Design the bracket that joins a drone's side rail to its end cross member, one in each of the four corners. Coordinates: u along the rail from the frame's middle, y from the centre line, w from the rail's mid-height.

The rail's inner wall is at y = 180. Two M6 bolts from the arm hinge come through it at (u, w) = (312.5, -10.3) and (301.1, 25.9). At the rear corners the same pattern is upside down. Arm cables pass through a 30 mm wide slot in the rail, centred on w = 0 and ending near u = 310.

The cross member is a 3 mm sheet whose inner face is at u = 325. It is flat within w = ±29 and ends at y = 157. At full thrust the hinge bolts bring 265 N m about the u axis, to be passed to the member without slip. Outdoor use with pesticide. We build 800 a year.

One bracket for all four corners saves a second part, so I drill the hinge-bolt pattern and its mirror image: four holes, two used at a time. It is milled from 6061-T6 and anodised.

A 13 mm pad lies on the rail, and a 7 mm web runs along the member to y = 60. Screws alone could slip, so two 8 mm dowels at y = 68 and 149 carry the moment as a couple: 265 N m / 81 mm = 3.3 kN each. Four M6 screws only clamp. I ream the dowel holes through bracket and member together, and the two stay a marked set.

Across the outer row of holes the web has about 3,200 mm³, so it works at some 84 MPa. Between the dowels I pocket it to save weight, but leave a 3 mm floor to carry the shear. A notch in the pad eases the cables' way.

The part in FreeCAD (millimetres):

```python
"""Corner bracket."""

import math
import FreeCAD as App
import Part
from FreeCAD import Vector

frame_slope = 10.5
rail_l = 656
rail_in = 180  # half the clear width of the frame
rail_end = rail_l / 2
hinge_u, fold_tilt = 282, 7  # hinge blocks along the rail; the fold planes rise toward the nose
skew = frame_slope + fold_tilt
BOTH = (-1, 1)


def sin(angle):
    return math.sin(math.radians(angle))


def cos(angle):
    return math.cos(math.radians(angle))


def oblong(x0, x1, y0, y1, radius=0):
    return [(x, y, radius) if radius else (x, y) for x, y in ((x0, y0), (x1, y0), (x1, y1), (x0, y1))]


def mirrored(half):
    """The whole outline of one that is given for y > 0."""
    return [*half, *[(c[0], -c[1], *c[2:]) for c in half[::-1]]]


def slab(corners, start, end):
    """Extrudes an outline along X from start to end. Its corners are (y, z) or (y, z, radius)."""
    points = [Vector(start, c[0], c[1]) for c in corners]
    shape = Part.Face(Part.makePolygon(points + points[:1])).extrude(Vector(end - start, 0, 0))
    for c in corners:
        if len(c) > 2:
            middle = Vector((start + end) / 2, c[0], c[1])
            edges = [e for e in shape.Edges if e.CenterOfMass.distanceToPoint(middle) < 1e-3]
            shape = shape.makeFillet(c[2], edges)
    return shape


def brick(x0, x1, y0, y1, z0, z1):
    return Part.makeBox(x1 - x0, y1 - y0, z1 - z0, Vector(x0, y0, z0))


CLEAR = {3: 3.4, 4: 4.5, 5: 5.5, 6: 6.6, 8: 9}


def drill(holes):
    """Cutters for holes given as (at, way, d, depth)."""
    return [Part.makeCylinder(d / 2, depth, Vector(*at), Vector(*way)) for at, way, d, depth in holes]


hinge_bolts = [(h, s * z) for h, z in ((-38, 14), (26, 19)) for s in BOTH]  # in the hinge block


def on_rail(h, z):
    """A point of the front hinge block as (u, w) of the rail."""
    return hinge_u + h * cos(skew) - z * sin(skew), h * sin(skew) + z * cos(skew)


cross_t = 3
web_u = rail_end - cross_t
corner_t, corner_web_t, corner_from, corner_in, corner_half, corner_notch = 13, 7, 293, 60, 34, (302, 17)
corner_floor_t = 3  # the floor of the pocket between the dowels carries 3.3 kN of shear at full thrust
corner_screws, corner_dowels, corner_dowel_d = [(y, s * 19.5) for y in (68, 149) for s in BOTH], (68, 149), 8  # (y, w)
corner_holes = [*[((u, rail_in, s * w), (0, -1, 0), CLEAR[6], corner_t) for u, w in (on_rail(*b) for b in hinge_bolts[2:]) for s in BOTH],  # through
                *[((web_u - corner_web_t, y, w), (1, 0, 0), 6, corner_web_t) for y, w in corner_screws]]  # tap through
corner_dowel_holes = [((web_u, y, 0), (-1, 0, 0), corner_dowel_d, corner_web_t) for y in corner_dowels]  # ream


def make_corner_bracket(reamed=True):
    """Hands an arm's lifting moment from the hinge bolts to the cross member. It serves all four corners."""
    flange = brick(corner_from, web_u, rail_in - corner_t, rail_in, -corner_half, corner_half)
    web = slab(mirrored([(rail_in, corner_half), (160, corner_half, 10), (140, 27, 20), (corner_in, 27, 6)]), web_u - corner_web_t, web_u)
    bracket = flange.fuse(web).removeSplitter()
    cutters = [slab(oblong(79, 138, -17, 17, 8), web_u - corner_web_t, web_u - corner_floor_t),
               brick(corner_from, corner_notch[0], rail_in - corner_t, rail_in, -corner_notch[1], corner_notch[1])]
    cutters += drill(corner_holes)
    if reamed:
        cutters += drill(corner_dowel_holes)
    return bracket.cut(cutters).removeSplitter()


result = make_corner_bracket()
Part.show(result)
```
